A hand-set swivel joint on a robot tool is locked by one screw, which presses an aluminium knuckle against the aluminium head of a post. This part lies between them and gives the joint its grip.

- The screw presses with 5 kN. The joint must hold 1.2 N·m with ample reserve, at a friction of 0.15.
- It must not turn on the head. Two 3 mm pins, 13 mm apart across the axis, stand 1.3 mm out of the head's face, and the knuckle must not touch them.
- An 8.9 mm pilot, 4.5 mm long, passes through the middle and must still enter the knuckle by 2.5 mm. The knuckle's counterbore for it is 3.3 mm deep, and the pilot may not reach its floor.
- The head's face is 24 mm wide.
- Dry moulding shop; set again at each change of mould. 1,200 a year.

The pins and the pilot fix the thickness between 1.3 and 2 mm, so 1.5 mm sheet suits. It leaves 0.2 mm over the pins and lets the pilot enter the knuckle by 3 mm.

The outline is flat and has no bends, so it is laser cut from DC01, tumbled and blackened. At 23.5 mm across it stays just inside the head's face. Contact at a mean radius of about 8 mm gives 0.15 × 5,000 N × 8 mm = 6 N·m, five times the need.

The 9.3 mm bore and both keyways are one cut-out: a circle crossed by a slot 3.5 mm wide and 16.5 mm long. The slot leaves 3.5 mm of metal at each end. Because the pins hold the washer to the head, slip always happens on the knuckle's side.

CAD program (CadQuery, mm):

```python
"""Friction washer."""

import cadquery as cq

SWIVEL_PILOT = 9
SPRING_PIN_PITCH = 13
FRICTION_WASHER, FRICTION_THICKNESS = 23.5, 1.5
FRICTION_BORE, FRICTION_KEYWAY = SWIVEL_PILOT + 0.3, 3.5


def friction_washer_bore():
    """It passes the pilot, and has a keyway for each spring pin."""
    return (
        cq.Workplane("XY")
        .circle(FRICTION_BORE / 2)
        .extrude(FRICTION_THICKNESS)
        .union(
            cq.Workplane("XY")
            .slot2D(SPRING_PIN_PITCH + FRICTION_KEYWAY, FRICTION_KEYWAY)
            .extrude(FRICTION_THICKNESS)
        )
    )


washer = (
    cq.Workplane("XY")
    .circle(FRICTION_WASHER / 2)
    .extrude(FRICTION_THICKNESS)
    .cut(friction_washer_bore())
)

result = washer
```
